- Carries the right end of a placement machine's moving beam along a guide rod; 300 a year.
- Datum: rod axis at the carriage's middle; x rearward along the rod, y inward, z up.
- Ball bush 21 x 57 on the axis.
- Beam, 30 wide: underside z 39, M4 at x ±9. It must sit square.
- Motor plate: underside z 41, M4 at x ±22.
- Cable tray on the rear end, x 28.5: M3 at y ±6, z 27.
- Belt, 9 wide, at y -29, back upward at z -8.5. Its clamp lies below, with M2.5 screws from above at x -22/12, y -21.5/-36.5. An M4 screw at (6,-29) presses a 14 x 9 x 5 shoe on the belt.
- Limit switch rollers, 4.8 across, at y -18, z 0.5, meet the carriage's ends.
- Loads: 34 N down, 185 N along the belt.
- Room: x ±30, down to z -55.

Bush, beam and belt have to keep their places to each other, so I mill all three seats in one block of 6061 aluminium. The body is 57 x 30 x 55 mm, as long as the bush. The bore is 20.98 mm for a press fit, with 3.5 mm of metal below it, and an M3 set screw from underneath secures the bush.

The beam lies in a slot 30.1 mm wide and 2 mm deep, which holds it square to within 0.2° while its screws are tightened.

A ledge 10 mm thick reaches 39.5 mm outward over the belt. The belt's back lies against its underside, where a 5 mm pocket takes the tension shoe. The pull is 29 mm off the rod, so it twists the carriage with 5.4 N m; over the bush's 57 mm that is a 94 N couple. The ledge's end faces also press the limit switches, so no separate trip is needed. Three holes, 10, 9 and 10 mm, cross the upper body.

The part in build123d (millimetres):

```python
"""Right carriage. x and y are the brief's, but z counts from the bench the machine stands on: the rod's axis lies at z = 169."""

import math
from functools import cache
from build123d import *

X, Y, Z = Vector(1, 0, 0), Vector(0, 1, 0), Vector(0, 0, 1)
CUT = Mode.SUBTRACT
SIDES = (-1, 1)
PITCH = {2: 0.4, 2.5: 0.45, 3: 0.5, 4: 0.7, 5: 0.8, 6: 1}
CLEAR = {2: 2.4, 2.5: 2.9, 3: 3.4, 4: 4.5, 5: 5.5}
LEAD_IN = 0.5
TIGHT = 0.02
BASE_W = 600
POST_W = 30
ROD_Y = (35, BASE_W - 35)
ROD_Z = 169
SHAFT_Z = 152
BUSH_D = 21
BUSH_L = 57
BELT_PITCH = 3
BELT_W = 9
BELT_BACK = 0.85
TEETH, BIG_TEETH = 16, 60
PULLEY_R, BIG_R = (n * BELT_PITCH / (2 * math.pi) for n in (TEETH, BIG_TEETH))
PULLEY_MID = 13.5
PULLEY_OUT = POST_W / 2 + 0.5
BELT_OUT = PULLEY_OUT + PULLEY_MID
CAP_W = 21
TENSION_X = 6
SHOE = (14, BELT_W, 5)
X_CAP_HOLES, Y_CAP_HOLES = ([(a, b) for a in row for b in (-7.5, 7.5)] for row in ((-9, 9), (-22, 12)))
LEDGE_Z = (SHAFT_Z + PULLEY_R + BELT_BACK, 170.5)
CARRIAGE_LOW, EYES = 155, [(-14, 193, 10), (0, 185.5, 9), (14, 193, 10)]  # x, z and diameter of the holes across a carriage
BEAM_W = 30
BEAM_Z = (208, 216)
BEAM_SCREWS = [(x, y) for x in (-9, 9) for y in ROD_Y]
PLATE_Z = (210, 216)
PLATE_EARS = 22
TRAY_SCREWS = 6
TRAY_SCREW_Z = 196


def stand(point, way):
    """A place at point with its z along way."""
    return Location(Plane(Vector(point), z_dir=Vector(way)))


def block(x, y, z, mode=Mode.ADD):
    with Locations(tuple(sum(r) / 2 for r in (x, y, z))):
        Box(*(abs(b - a) for a, b in (x, y, z)), mode=mode)


def about(size, middle=0):
    return middle - size / 2, middle + size / 2


def boss(points, way, d, length, mode=Mode.ADD):
    with Locations(*[stand(p, way) for p in points]):
        Cylinder(d / 2, length, align=(Align.CENTER, Align.CENTER, Align.MIN), mode=mode)


def bore(points, way, d, depth):
    boss(points, way, d, depth, CUT)


def lead_in(points, way, d):
    with Locations(*[stand(p, way) for p in points]):
        Cone(d / 2 + LEAD_IN, d / 2, LEAD_IN, align=(Align.CENTER, Align.CENTER, Align.MIN), mode=CUT)


def tapped(points, way, m, depth):
    """Blind threads, with the tap drill's hole under them."""
    bore(points, way, m, depth)
    bore(points, way, m - PITCH[m], depth + 2.5 * PITCH[m])


def carriage(out, top):
    """out: the side of the belt ledge. The beam lies in a slot across the top."""
    with BuildPart() as part:
        block(about(BUSH_L), about(POST_W), (CARRIAGE_LOW, top))
        block(about(BUSH_L), (0, out * (BELT_OUT + CAP_W / 2)), LEDGE_Z)
        block(about(BEAM_W + 0.1), about(POST_W), (BEAM_Z[0], top), CUT)
        bore([(-BUSH_L / 2, 0, ROD_Z)], X, BUSH_D - TIGHT, BUSH_L)
        for s in SIDES:
            lead_in([(s * BUSH_L / 2, 0, ROD_Z)], -s * X, BUSH_D - TIGHT)
        for x, z, d in EYES:
            bore([(x, -POST_W / 2, z)], Y, d, POST_W)
        tapped([(x, 0, BEAM_Z[0]) for x, _ in BEAM_SCREWS[::2]], -Z, 4, 8)
        bore([(a, out * BELT_OUT + b, LEDGE_Z[1]) for a, b in Y_CAP_HOLES], -Z, CLEAR[2.5], LEDGE_Z[1] - LEDGE_Z[0])
        bore([(TENSION_X, out * BELT_OUT, LEDGE_Z[1])], -Z, 4, LEDGE_Z[1] - LEDGE_Z[0])
        with BuildSketch(Plane.XY.offset(LEDGE_Z[0])):  # room for the shoe
            with Locations((TENSION_X, out * BELT_OUT)):
                RectangleRounded(SHOE[0] + 3.4, SHOE[1] + 0.4, 1.6)
        extrude(amount=SHOE[2], mode=CUT)
        bore([(0, 0, CARRIAGE_LOW)], Z, 3, ROD_Z - CARRIAGE_LOW)  # a set screw keeps the bush
        tapped([(BUSH_L / 2, s * TRAY_SCREWS, TRAY_SCREW_Z) for s in SIDES], -X, 3, 5.5)
        if top < BEAM_Z[1]:
            tapped([(s * PLATE_EARS, 0, top) for s in SIDES], -Z, 4, 7.5)
    return part.part


@cache
def make_right_carriage():
    return carriage(-1, PLATE_Z[0])


result = make_right_carriage()
```
